- Carries one end of a press roller's standing axle, which must float 1.5 mm up and down under a spring.
- Zero is the axle's middle position, at the upright's inner face; x runs toward the film roll, depth toward the roller.
- Axle: 7.99 mm across, from depth 12.5 mm inward. Its end has a flat on top, 2 mm above centre, as far as depth 21 mm.
- Spring: 6.4 mm across, 34 mm free, 2.65 N/mm; must press on the flat with 25 N.
- Roller tube: turns, and ends at depth 27 mm.
- Upright: four M4 clamp screws at x ±10.5 mm, heights -5 and 23 mm.
- Cross bar: flat face at x -22 mm, M4 screws at heights 12.5 and 24.5 mm, depth 17 mm.
- Adjusting screw: M6, its tip presses down at x 0, depth 7 mm, height 34.5 mm.
- Shoe: 28.5 mm below zero; the block must be able to drop 3.5 mm.
- A jam pushes the axle up with 125 N. 60 a year.

Screws, spring and axle enter this part from four sides, so it is milled from solid 6061-T6 and anodised. It is 42 mm wide, 59.5 mm high and 25 mm thick, which leaves about 2 mm to the turning tube. Its foot is 25 mm below the axle, so it lands on the shoe after 3.5 mm. Both lower corners are chamfered.

The axle lies in an upright slot, 8.1 mm wide with 3 mm between centres: 1.5 mm of float each way. The slot is blind, 13 mm deep. In a jam, the round 4 mm of axle before the flat bears on its upper end with 125 / (8 × 4) = 3.9 MPa.

A 6.8 mm bore leads down to the flat. An 8 mm long plug in its M8 mouth leaves the spring 34.5 - 8 - 2 = 24.5 mm, so it presses with 9.5 × 2.65 = 25 N. The bore lies 10 mm inward of the adjusting screw, which therefore lands on solid metal.

The model, in FreeCAD:

```python
"""Near block.

Zero is the axle's middle position, at the block's face toward the roller; y runs up.
z runs toward the upright, so it is 25 mm less the brief's depth.
"""

import FreeCAD as App
import Part
from FreeCAD import Vector

PITCH = {2: 0.4, 3: 0.5, 4: 0.7, 5: 0.8, 6: 1, 8: 1.25, 10: 1.5}
TAP_DRILL = {3: 2.5, 4: 3.3, 5: 4.2, 6: 5, 8: 6.8, 10: 8.5}
RUN_OUT = 3  # pitches of drilled hole under a blind thread
SLIDE_PLAY = 0.1
BASE_T = 15
FOOT_H = 20
DECK = FOOT_H + BASE_T
MAIN_TOP = 28  # size 15 profile rail
PLATEN_T = 38
TABLE = DECK + PLATEN_T
CELL_T, STRIP_OVER = 15, 0.5  # the strip is set a little over the cell's top, so the roller steps down on to the cell
FILM_Z = TABLE + CELL_T + STRIP_OVER
BRIDGE_L = 40
INSIDE = 189
SHOE_T = 12
UPRIGHT_H = 80
BEAM_T = 10
SLOT_UP = 37.5
SLOT_SPAN = 21
SHOE_Z = DECK + MAIN_TOP
UPRIGHT_Z = SHOE_Z + SHOE_T
BEAM_Z = UPRIGHT_Z + UPRIGHT_H
SLEEVE_D = 30
PRESS_BEARING_BORE = 8  # ISO 15, 688
BLOCK_T, BLOCK_REACH, BLOCK_TAP, BLOCK_CORNER = 25, 22, 10, 14
FLOAT = 1.5
FLOAT_DEEP = 13
PLUG_M = 8
PLUG_IN = 8
CLAMP_SPAN = 28
ADJUSTER_L = 40
ADJUSTER_PROUD = 13
DROP = 3.5
PRESS_Z = FILM_Z + SLEEVE_D / 2
BLOCK_LOW = PRESS_Z - UPRIGHT_Z - DROP
BLOCK_TOP = BEAM_Z + BEAM_T + ADJUSTER_PROUD - ADJUSTER_L - PRESS_Z
BLOCK_Y = INSIDE - BLOCK_T - SLIDE_PLAY / 2
CROSS_Z = 142.5
BAR_SCREW_Y = 172
BAR_SCREW_ZS = (-14.5, -26.5)
SIDES = (-1, 1)
SLOTS = [(e * SLOT_SPAN / 2, SLOT_UP) for e in SIDES]
BLOCK_TAPS = [(x, UPRIGHT_Z + y + s * CLAMP_SPAN / 2 - PRESS_Z) for x, y in SLOTS for s in SIDES]
BLOCK_PLUG = Vector(0, BLOCK_TOP, PLUG_IN)


def blind(d, depth, point, normal):
    return Part.makeCylinder(d / 2, depth, point, normal * -1)


def tapped(m, depth, point, normal):
    thread = blind(m, depth, point, normal)
    return thread.fuse(blind(TAP_DRILL[m], depth + RUN_OUT * PITCH[m], point, normal))


def block_bar_taps(side):
    return [Vector(side * BLOCK_REACH, CROSS_Z + z - PRESS_Z, BAR_SCREW_Y - BLOCK_Y) for z in BAR_SCREW_ZS]


side = -1

left, right = sorted((side * BLOCK_REACH, -side * BRIDGE_L / 2))
outline = Part.makePolygon([
    Vector(left + BLOCK_CORNER, -BLOCK_LOW, 0),
    Vector(right - BLOCK_CORNER, -BLOCK_LOW, 0),
    Vector(right, -BLOCK_LOW + BLOCK_CORNER, 0),
    Vector(right, BLOCK_TOP, 0),
    Vector(left, BLOCK_TOP, 0),
    Vector(left, -BLOCK_LOW + BLOCK_CORNER, 0),
    Vector(left + BLOCK_CORNER, -BLOCK_LOW, 0),
])
block = Part.Face(outline).extrude(Vector(0, 0, BLOCK_T))

r = (PRESS_BEARING_BORE + SLIDE_PLAY) / 2
slot = Part.Wire([
    Part.LineSegment(Vector(r, -FLOAT, 0), Vector(r, FLOAT, 0)).toShape(),
    Part.Arc(Vector(r, FLOAT, 0), Vector(0, FLOAT + r, 0), Vector(-r, FLOAT, 0)).toShape(),
    Part.LineSegment(Vector(-r, FLOAT, 0), Vector(-r, -FLOAT, 0)).toShape(),
    Part.Arc(Vector(-r, -FLOAT, 0), Vector(0, -FLOAT - r, 0), Vector(r, -FLOAT, 0)).toShape(),
])
block = block.cut(Part.Face(slot).extrude(Vector(0, 0, FLOAT_DEEP)))

for x, y in BLOCK_TAPS:
    block = block.cut(tapped(4, BLOCK_TAP, Vector(x, y, BLOCK_T), Vector(0, 0, 1)))
for point in block_bar_taps(side):
    block = block.cut(tapped(4, BLOCK_TAP, point, Vector(side, 0, 0)))
block = block.cut(blind(PLUG_M, BLOCK_TAP, BLOCK_PLUG, Vector(0, 1, 0)))
block = block.cut(blind(TAP_DRILL[PLUG_M], BLOCK_TOP, BLOCK_PLUG, Vector(0, 1, 0)))

result = block
Part.show(result)
```
